A glass code disc, 36 mm across and 1 thick, must run true on the end of a motor shaft at up to 3,000 rpm, always at the same angle to it. Taking the shaft's end as zero, the disc's underside belongs 0.6 beyond it; the shaft has a 7.99 mm seat 6.5 long, then a 12 mm shoulder whose first 3 mm carry a flat 4.3 from the axis, an M3 thread in its end, and a shim ring, 4 x 8 and nominally 0.5 thick, for setting the height. The disc's bore is 12 with a flat 5.3 from the axis, which belongs on the same side as the shaft's flat. A circuit board with an 11 mm hole lies 3.3 beyond the shaft's end, and a lamp's boss comes within 10.6 of the axis. 10,000 are wanted each year.

Wobble or runout here becomes position error, so the bore, the disc's seat and its pilot are turned in one chucking. Aluminium is light and cuts cleanly.

The 8 mm bore slides on the shaft's seat and bottoms on the shim alone, because the skirt stops 1 mm short of the shoulder. An M3 screw through a 2 mm end wall pulls it down.

At the open end everything but one segment is milled away. This dog reaches 2 mm over the shaft's flat with 0.03 mm of play, and so fixes the angle.

The disc lies on a flange of 20 mm, 2 thick, which passes the lamp's boss. Its pilot is 11.94 mm in a bore of 12: the 0.06 lets the disc's tracks be centred under a camera while the glue sets. A flat on the pilot meets the disc's flat. The pilot ends 0.8 mm under the board.

The model, in FreeCAD:

```python
"""Disc hub.

The part's z = 0 is the tip of its dog, 8.5 before the shaft's end, and z runs toward the circuit board.
SHAFT_END, PLATE_SEAT, BOARD_Z, CODE_Z, DISC_HUB_Z and DISC_HUB_END count from the motor's mounting face instead.
"""

import FreeCAD as App
import Part
from FreeCAD import Vector

DISC_SEAT_D = 8
SHAFT_END = 154.5
TAIL_FLAT = 4.3
PLATE_SEAT = 145
POST_H = 12.8
OPTIC_GAP = 0.4
CODE_BORE = 12
CODE_FLAT = 5.3
CODE_T = 1
DISC_HUB_D, DISC_HUB_T, DISC_HUB_Z, DISC_HUB_END = 20, 2, 146, 157
DOG_L, FLAT_PLAY = 3, 0.03  # the hub's dog lies on the shaft's flat
SHIM_T = 0.5
SENSOR_T = 1.3
BOARD_Z = PLATE_SEAT + POST_H
CODE_Z = BOARD_Z - SENSOR_T - OPTIC_GAP - CODE_T
SCREWS = {2.5: (0.45, 2.7, 4.5, 2.5, 2), 3: (0.5, 3.4, 5.5, 3, 2.5), 4: (0.7, 4.5, 7, 4, 3), 5: (0.8, 5.5, 8.5, 5, 4), 6: (1, 6.6, 10, 6, 5)}  # ISO 4762


def half_section(points):
    """An outline of (radius, z) to revolve."""
    corners = [Vector(x, 0, z) for x, z in points]
    return Part.Face(Part.makePolygon(corners + corners[:1]))


DISC_PILOT = CODE_BORE - 0.06  # room to centre the disc's tracks under a camera while its glue sets


def disc_hub_outline():
    """(radius, z) along the hub's outside, from the tip of its dog."""
    seat, end, r = CODE_Z - DISC_HUB_Z, DISC_HUB_END - DISC_HUB_Z, DISC_PILOT / 2
    return [(r - 0.3, 0), (r, 0.3), (r, seat - DISC_HUB_T), (DISC_HUB_D / 2, seat - DISC_HUB_T), (DISC_HUB_D / 2, seat), (r, seat), (r, end - 0.3), (r - 0.3, end)]


r, floor, end = DISC_SEAT_D / 2, SHAFT_END + SHIM_T - DISC_HUB_Z, DISC_HUB_END - DISC_HUB_Z
hub = half_section([*disc_hub_outline(), (SCREWS[3][1] / 2, end), (SCREWS[3][1] / 2, floor), (r, floor), (r, DOG_L + 0.3), (r + 0.3, DOG_L), (r + 0.3, 0)]).revolve(Vector(0, 0, 0), Vector(0, 0, 1), 360)
# leaves the dog
hub = hub.cut(Part.makeBox(DISC_HUB_D, DISC_HUB_D, DOG_L, Vector(TAIL_FLAT + FLAT_PLAY - DISC_HUB_D, -DISC_HUB_D / 2, 0)))
# the flat for the disc
hub = hub.cut(Part.makeBox(DISC_HUB_D, DISC_HUB_D, end, Vector(CODE_FLAT - FLAT_PLAY, -DISC_HUB_D / 2, CODE_Z - DISC_HUB_Z)))

result = hub.removeSplitter()
Part.show(result)
```
